A cable passes through the hollow output shaft of a robot's wrist joint and twists as the joint turns ±180°. It must not rub on metal edges. Three joints per robot make 360 a year. Datum: the gearbox's output face, with distances positive into the joint, in mm.

- The steel shaft has a 12 bore and runs from 0 to 146.6.
- A hub lies against the output face. It is 6 thick, also with a 12 bore, and has a recess 19 across and 2 deep toward the shaft.
- Shaft and hub turn together. The piece must stay in place along the axis without glue, and come out once the hub is off.
- The cable is 6 across. Its contacts pass one after another, up to 8 across.
- Grease may be present.

The cable needs a smooth plastic wall from one end of the metal to the other. A tube 11.4 mm outside slips into the 12 mm bores, and a 1.2 mm wall leaves 9 mm inside for contacts of 8 mm.

It is 154.6 mm long and stands out 1 mm beyond the hub and 1 mm beyond the shaft, so the cable never lies on a steel or aluminium edge. It bends over the ends of the liner's own bore instead, where square edges could chafe it as it twists. Both are therefore rounded by 0.5 mm, which leaves 0.7 mm of the wall's end flat.

A flange 18 mm across and 1.4 mm thick drops into the hub's recess. Hub and gearbox shut it in with 0.3 mm of play on each side, which needs neither glue nor screws.

That flange sits near one end of a thin tube, so plain extruded tube won't do. At 360 a year, laser-sintered PA12 needs no tool, resists grease and wears well against a cable sheath. It comes out of the powder grainy, so the piece is vapour-smoothed to give the cable its smooth wall.

The part in OpenSCAD (millimetres):

```openscad
// Wrist liner. z runs into the joint, and the gearbox's output face lies at z = 4.

$fn = 96;
eps = 0.01;

// What sits on the shafts of the joint and behind its motor
bearing_width = 7;
tube = 15;  // the hollow output shaft at its seats
tube_bore = 12;
screw = 3;
posts = [23, 12];  // under the encoder board and the support

RETAINER = 3;
BOARD = 1.6;
// keeps the harness off the output shaft
LINER = 1.2;
LINER_PLAY = 0.6;
LINER_SEAT = 2;
LINER_ROUND = 0.5;  // radius at both ends of the bore, where the twisting harness bends over them

// The joint
web = 6;  // of the hub
reducer_length = 37;  // from its output face to its back
stack = 26;  // length of the motor's iron
end_turns = 6;
seal = 4;  // section of the lip seal

// Where things lie along the joint's axis
face = seal;
z_case = face + reducer_length;
z_retainer = z_case + 2;
z_front_bearing = z_retainer + RETAINER;
z_lip = z_front_bearing + bearing_width;
z_floor = z_lip + screw - 1;
z_iron = z_floor + 3 + end_turns;
z_rear_bearing = z_iron + stack + end_turns + 3;
z_plate = z_rear_bearing + 2;
z_brake = z_plate + bearing_width + screw;
z_encoder_board = z_brake + posts[0];
z_support = z_encoder_board + BOARD + posts[1];

outside = tube_bore - LINER_PLAY;
inside = outside - 2 * LINER;
low = face - web - 1;
high = z_support + screw + 1;

// Points of an arc about [x, y]
function arc(x, y, r, from, to, steps = $fn / 4) =
    [for (k = [0 : steps])
        let (a = from + (to - from) * k / steps)
        [x + r * cos(a), y + r * sin(a)]];

// Half the section of a ring, from diameters and heights
module ring(inside, outside, low, high) {
    translate([inside / 2, low])
        square([(outside - inside) / 2, high - low]);
}

// Half the section of the sleeve, with the bore's two ends rounded
module sleeve() {
    x = inside / 2 + LINER_ROUND;
    polygon(concat(
        [[outside / 2, low], [outside / 2, high]],
        arc(x, high - LINER_ROUND, LINER_ROUND, 90, 180),
        arc(x, low + LINER_ROUND, LINER_ROUND, 180, 270)
    ));
}

rotate_extrude()
    union() {
        sleeve();
        ring(outside - LINER, tube + 3, face - LINER_SEAT + LINER_PLAY / 2, face - LINER_PLAY / 2);
    }
```
